When a serving robot backs into its charger, two sprung contacts at 24 V and 5 A meet the dock, and an infrared receiver between them finds the way. This part holds all three and insulates them. From the middle of its outer face, the contacts sit 22 mm to each side: heads 13.8 mm across and 18 long that stand 6 mm out and move in by 5, springs that need 18 mm behind them, and 5 mm stems that leave at the back. The receiver has an M8 thread 12 mm long under a hexagon 9 mm across flats, stands 5.5 mm above that thread with its lens, and must sit sheltered, its cable going backward. The block stands on a plate 14 mm below the middle, with M5 threads 37 mm to each side and 36 mm inward; a window of 96 x 46 mm surrounds it, and the battery's foot begins 51 mm in. Mop water gets here; 300 a year.

Holding live metal that slides calls for an insulator that is slippery and hardly swells in water. Acetal is all of these and mills cleanly, and at 300 a year a block needs no mould.

Each contact runs in a 14 mm bore, 0.2 mm wider than its head. Its depth is 18 + 18 - 6 = 30 mm: the head and the spring's room, less what stands out. A 5.5 mm hole goes on through the back for the stem, and the floor between the two diameters carries the spring.

The receiver sits in a 14 mm recess, 6 mm deep, so the dock cannot knock its lens. Behind it the M8 thread runs into a hole right through for the cable.

At 28 mm high the block leaves 7 mm of wall over and under the bores. At 44 mm deep it stops 7 mm before the battery's foot. Two upright 5.5 mm holes take the screws from above, beyond the ends of the bores.

The part in FreeCAD (millimetres):

```python
"""Dock block. About the lower edge of its outer face."""

import FreeCAD as App
import Part
from FreeCAD import Vector

LEAD_IN = 0.5
DOCK_BLOCK = (90, 44, 28)
DOCK_SCREWS, DOCK_PITCH = [(-37, -36), (37, -36)], 44
CONTACT_BORE = 14
CONTACT_DEPTH = 30
CONTACT_STEM = 5
RECEIVER_D = 8
RECEIVER_SEAT = 6
RECEIVER_TAP = 21
CLEAR = {3: 3.4, 4: 4.5, 5: 5.5, 6: 6.6, 8: 9}  # ISO 273, medium
TAP_DRILL = {3: 2.5, 4: 3.3, 5: 4.2, 6: 5, 8: 6.8}
INWARD = Vector(0, -1, 0)


def bore(body, spots, d):
    """Holes along z, right through the piece being built."""
    return body.cut([Part.makeCylinder(d / 2, 3000, Vector(x, y, -1500)) for x, y in spots])


def blind_hole(body, origin, way, d, tapped, drilled):
    """A tapped hole from a point, with the rest of its tap drill's hole."""
    body = body.cut(Part.makeCylinder(d / 2, tapped, origin, way))
    return body.cut(Part.makeCylinder(TAP_DRILL[d] / 2, drilled, origin, way))


block = Part.makeBox(*DOCK_BLOCK, Vector(-DOCK_BLOCK[0] / 2, -DOCK_BLOCK[1], 0))
for side in (1, -1):
    origin = Vector(side * DOCK_PITCH / 2, 0, DOCK_BLOCK[2] / 2)
    block = block.cut(Part.makeCylinder(CONTACT_BORE / 2, CONTACT_DEPTH, origin, INWARD))
    block = block.cut(Part.makeCylinder(CLEAR[CONTACT_STEM] / 2, DOCK_BLOCK[1] + 1, origin, INWARD))
middle = Vector(0, 0, DOCK_BLOCK[2] / 2)
block = block.cut(Part.makeCylinder(CONTACT_BORE / 2, RECEIVER_SEAT, middle, INWARD))
block = blind_hole(block, middle, INWARD, RECEIVER_D, RECEIVER_TAP, DOCK_BLOCK[1] + 1)
mouths = [e for e in block.Edges if isinstance(e.Curve, Part.Circle) and abs(e.CenterOfMass.y) < 1e-4]
block = block.makeChamfer(LEAD_IN, mouths)
block = bore(block, DOCK_SCREWS, CLEAR[5])

result = block.removeSplitter()
Part.show(result)
```
